A winch hook needs a gate that keeps a slack anchor eye from slipping out. It turns on a 3 mm rivet through a lug on the hook. With x along the hook's pull and y toward its back, the hook's tip stops it at a point (24.5, -12) mm from the rivet, and from there it must swing about 55° into the bowl. A torsion spring sits on the rivet inside it, 13.4 mm wide and 7.5 mm across its coils. When the gate is shut, the spring's legs press on it 4 mm from the rivet's axis, along a line 15° off the pull, toward the tip. The anchor eye pushes it open; it gets wet and gritty. Anchor eyes have up to 1/2 inch bar. Make 20,000 a year.

The gate carries only the push of a slack eye, so 1 mm DC01 sheet is enough, formed into a channel in a progressive die and zinc plated.

The channel is 16 mm wide outside and 14 mm inside, which leaves 0.3 mm beside the spring on each side. Its web lies 4 mm from the rivet axis, where the spring's legs press, and runs 27 mm beyond the rivet, so its end rests on the inside of the hook's tip. An eye can push it inward but cannot pull it outward past the tip.

The two cheeks hold the rivet in 3.1 mm holes. They are 9 mm high there, to leave metal around the holes, and fall to 4.6 mm toward the free end, which keeps the web stiff and takes less of the bowl. The latch must reach the tip, so its end sweeps 27.5 mm from the rivet, and an eye has to fit between that sweep and the bowl's floor before the latch can shut. In the hook as drawn, the floor is 37.7 mm from the rivet and leaves 10.2 mm, which is enough for a 3/8 inch eye but 2.5 mm too little for a 12.7 mm bar: a 1/2 inch eye gets in but props the latch open, and a propped latch does not hold a slack eye. So with 1/2 inch bar the latch fails its purpose in that hook. The hook's designer is therefore asked to make the bowl 4 mm deeper along the pull, with the tip and the rivet left where they are, before either part is made. Its floor is then 41.7 mm from the rivet, which leaves 14.2 mm, so the latch shuts behind a 1/2 inch eye with 1.5 mm to spare.

The model, in CadQuery, has only the latch:

```python
"""Latch. The origin is on the rivet's axis, midway between the cheeks.

x runs along the web: with the gate shut, that is 15 degrees off the hook's pull, toward the tip.
"""

import cadquery as cq

LATCH_X = (-5, 27)
LATCH_W = 16
LATCH_T = 1
LATCH_BEND = 0.6
LATCH_DROP = 5
LATCH_H = 4.6
LATCH_EAR = 4
LATCH_EAR_X = 12
LATCH_HOLE = 3.1


def channel(x, width, height, t, bend):
    """A U section along x, standing on z = 0."""
    length = x[1] - x[0]
    inside = (
        cq.Workplane("XY", origin=(x[0], 0, t))
        .box(length, width - 2 * t, height, centered=(False, True, False))
        .edges("|X and <Z")
        .fillet(bend)
    )
    return (
        cq.Workplane("XY", origin=(x[0], 0, 0))
        .box(length, width, height, centered=(False, True, False))
        .edges("|X and <Z")
        .fillet(bend + t)
        .cut(inside)
    )


def latch_side():
    """A cheek of the latch, about its rivet."""
    top = LATCH_H - LATCH_DROP
    return (
        cq.Workplane("XY", origin=(0, 0, -LATCH_W / 2))
        .polyline([
            (LATCH_X[0], -LATCH_DROP),
            (LATCH_X[1], -LATCH_DROP),
            (LATCH_X[1], top),
            (LATCH_EAR_X, top),
            (0, LATCH_EAR),
            (LATCH_X[0], LATCH_EAR - 1),
        ])
        .close()
        .moveTo(0, 0)
        .circle(LATCH_HOLE / 2)
        .extrude(LATCH_W)
        .edges("|Z")
        .edges(cq.selectors.NearestToPointSelector((LATCH_X[0], LATCH_EAR - 1, 0)))
        .fillet(3)
        .edges("|Z")
        .edges(cq.selectors.NearestToPointSelector((LATCH_X[1], top, 0)))
        .fillet(1)
    )


form, side = channel(LATCH_X, LATCH_W, LATCH_DROP + LATCH_EAR, LATCH_T, LATCH_BEND), latch_side()
latch = (
    form.rotate((0, 0, 0), (1, 0, 0), -90)
    .translate((0, -LATCH_DROP, 0))
    .intersect(side)
)

result = latch
```
